- Oil-filled case for a right-angle bevel drive on an underwater crawler: 60 N m at the output, 90 peak.
- Datum: where the axes meet; z along the output shaft toward the wheel, motor toward −x, mm.
- Gear 92 across, on z. Its inner bearing, 52 × 15, sits from z −41 to −26.
- Bearing cover on the face z 42.5: sealed spigot for a 96 bore, 10 long; six M6 on a 110 circle, every 60° from 30°. All but those at 90° and 270° also hold the drive to the crawler's side plate.
- Motor flange on the face x −68: sealed spigot for a 72 bore, 8 long; four M6 at y ±46, z ±25. A pinion 50 across enters here, and round it four screw heads, 60.5 across in all, stand 5 proud of the spigot's end.
- An oil plug, M8, must be reachable from the back.
- A float lies behind z −72, and its wing beyond y 65.
- Sea at 1.0 MPa outside, no pressure compensation; 40 a year.

The two bores must meet squarely for the bevel teeth to mesh, so I cut the case from one block of 6061 in three set-ups. At 40 a year a casting would need a pattern and the same machining.

The 96 mm bore leaves 1.9 mm round the gear. With an outer radius of 62 mm the wall is 14 mm, which gives the M6 threads 4 mm of metal on either side. On the motor's side the round body runs out into a flat face, 124 mm wide.

The sea presses on the back. The thinnest place is 5 mm thick over the 44 mm relief behind the bearing: 0.75 × 1.0 × (22/5)² = 15 MPa. A ring 9 mm deep is milled out of the back; it saves 0.13 kg and lets the oil plug's head lie below the surface. The pinion's way, 62 mm across, still leaves 7 mm under it.

The case is hard anodised.

The part in build123d (millimetres):

```python
"""Gear case."""

import math
from functools import cache
from typing import NamedTuple
from build123d import *

EDGE_BREAK = 0.4  # the chamfer on the case's outer edges and on the rims of the ring in its back
CASE_R, CASE_FACE, CASE_BACK, CASE_TOP, CASE_BORE, CASE_FLOOR = 62, 68, -47, 42.5, 96, -26
CASE_CIRCLE, CASE_MOUNTS, CASE_LOCKS, PINION_WAY, PINION_WAY_L, OIL_PLUG_X = 110, (30, 150, 210, 330), (90, 270), 62, 32, 40
CASE_BOSS_D, CASE_RECESS_D, CASE_RECESS_Z = 62, 104, -38  # the ring in the case's back
CASE_CORNER = 1  # at both sides of the motor's face
BEARING_D = 52
BEARING_W = 15
BEARING_RELIEF = 44
BEARING_SEAT_D = BEARING_D + 0.02
FLANGE_SPIGOT_D = 72
FLANGE_SPIGOT_L = 8
FLANGE_BOLTS = (92, 50)
PITCH = {3: 0.5, 4: 0.7, 5: 0.8, 6: 1, 8: 1.25, 10: 1.5, 12: 1.75, 16: 2}
UP, DOWN = (0, 0, 1), (0, 0, -1)


def sin(degrees):
    return math.sin(math.radians(degrees))


def cos(degrees):
    return math.cos(math.radians(degrees))


def ring_of(diameter, angles):
    return [(diameter / 2 * cos(a), diameter / 2 * sin(a)) for a in angles]


def grid(width, height):
    return [(a * width / 2, b * height / 2) for a, b in ((1, 1), (-1, 1), (-1, -1), (1, -1))]


def outline(corners, plane=Plane.XY):
    """A face through corners (x, y) or (x, y, radius)."""
    face = Face(Wire.make_polygon([c[:2] for c in corners]))
    for corner in (c for c in corners if len(c) > 2):
        face = face.fillet_2d(corner[2], [face.vertices().sort_by_distance(corner[:2])[0]])
    return plane * (face if face.normal_at().Z > 0 else -face)


def section(corners):
    """Half a section (radius, z), to be revolved about z."""
    return outline(corners, Plane.XZ)


def rims(part, diameters, heights):
    """The part's round edges of these diameters that lie at these heights."""
    return [edge for edge in part.edges().filter_by(GeomType.CIRCLE)
            if any(abs(2 * edge.radius - d) < 0.001 for d in diameters) and any(abs(edge.arc_center.Z - z) < 0.001 for z in heights)]


class Bore(NamedTuple):
    """A drilled hole; depth is that of its full diameter."""
    at: tuple
    along: tuple
    d: float
    depth: float
    tap: float = 0
    tap_depth: float = 0
    pitch: float = 0
    countersink: float = 0
    ream: float = 0


def tapped(at, along, size, depth, pitch=0, core=0):
    pitch = pitch or PITCH[size]
    return Bore(at, along, core or round(size - pitch + 0.001, 1), depth + 3 * pitch, size, depth, pitch)


def tapped_through(at, along, size, thickness, pitch=0):
    return tapped(at, along, size, thickness + 2 * (pitch or PITCH[size]), pitch)


def drill(holes):
    """Cuts the holes out of the part that is being built."""
    cutters = []
    for h in holes:
        r, mouth = (h.ream or h.d) / 2, (h.tap or h.ream or h.d) / 2
        top = [(h.countersink / 2, 0), (mouth, h.countersink / 2 - mouth)] if h.countersink else [(mouth, 0)]
        thread = [(mouth, h.tap_depth), (r, h.tap_depth)] if h.tap else []
        half = section([(0, 0), *top, *thread, (r, h.depth), (0, h.depth + 0.6 * r)])
        cutters.append(Plane(h.at, z_dir=h.along) * Solid.revolve(half, 360, Axis.Z))
    add(cutters, mode=Mode.SUBTRACT)


FLANGE_PLACES = grid(*FLANGE_BOLTS)
INNER_BEARING = CASE_FLOOR - BEARING_W
CASE_HOLES = [*(tapped((x, y, CASE_TOP), DOWN, 6, 15) for x, y in ring_of(CASE_CIRCLE, CASE_MOUNTS + CASE_LOCKS)),
              *(tapped((-CASE_FACE, y, z), (1, 0, 0), 6, 15) for y, z in FLANGE_PLACES),
              tapped_through((OIL_PLUG_X, 0, CASE_RECESS_Z), UP, 8, CASE_FLOOR - CASE_RECESS_Z)]


@cache
def case_outline():
    with BuildSketch() as shape:
        Circle(CASE_R)
        Rectangle(CASE_FACE, 2 * CASE_R, align=(Align.MAX, Align.CENTER))
        fillet(shape.vertices().group_by(Axis.X)[0], CASE_CORNER)
    return shape.sketch


@cache
def make_gear_case():
    bore, seat, relief, spigot = CASE_BORE / 2, BEARING_SEAT_D / 2, BEARING_RELIEF / 2, FLANGE_SPIGOT_D / 2
    with BuildPart() as case:
        extrude(Pos(0, 0, CASE_BACK) * case_outline(), CASE_TOP - CASE_BACK)
        chamfer(case.faces().filter_by(Axis.Z).edges(), EDGE_BREAK)
        revolve(section([(0, INNER_BEARING - 1), (relief, INNER_BEARING - 1), (relief, INNER_BEARING), (seat, INNER_BEARING), (seat, CASE_FLOOR), (bore, CASE_FLOOR),
                         (bore, CASE_TOP - 1), (bore + 1, CASE_TOP), (0, CASE_TOP)]), Axis.Z, mode=Mode.SUBTRACT)
        revolve(section([(CASE_BOSS_D / 2, CASE_BACK), (CASE_RECESS_D / 2, CASE_BACK), (CASE_RECESS_D / 2, CASE_RECESS_Z), (CASE_BOSS_D / 2, CASE_RECESS_Z)]), Axis.Z, mode=Mode.SUBTRACT)
        chamfer(rims(case, (CASE_BOSS_D, CASE_RECESS_D), [CASE_BACK]), EDGE_BREAK)
        way = [(0, 0), (spigot + 1, 0), (spigot, 1), (spigot, FLANGE_SPIGOT_L + 1), (PINION_WAY / 2, FLANGE_SPIGOT_L + 1), (PINION_WAY / 2, PINION_WAY_L), (0, PINION_WAY_L)]
        revolve(Plane((-CASE_FACE, 0, 0), z_dir=(1, 0, 0)) * section(way), Axis.X, mode=Mode.SUBTRACT)
        drill(CASE_HOLES)
    return case.part


result = make_gear_case()
```
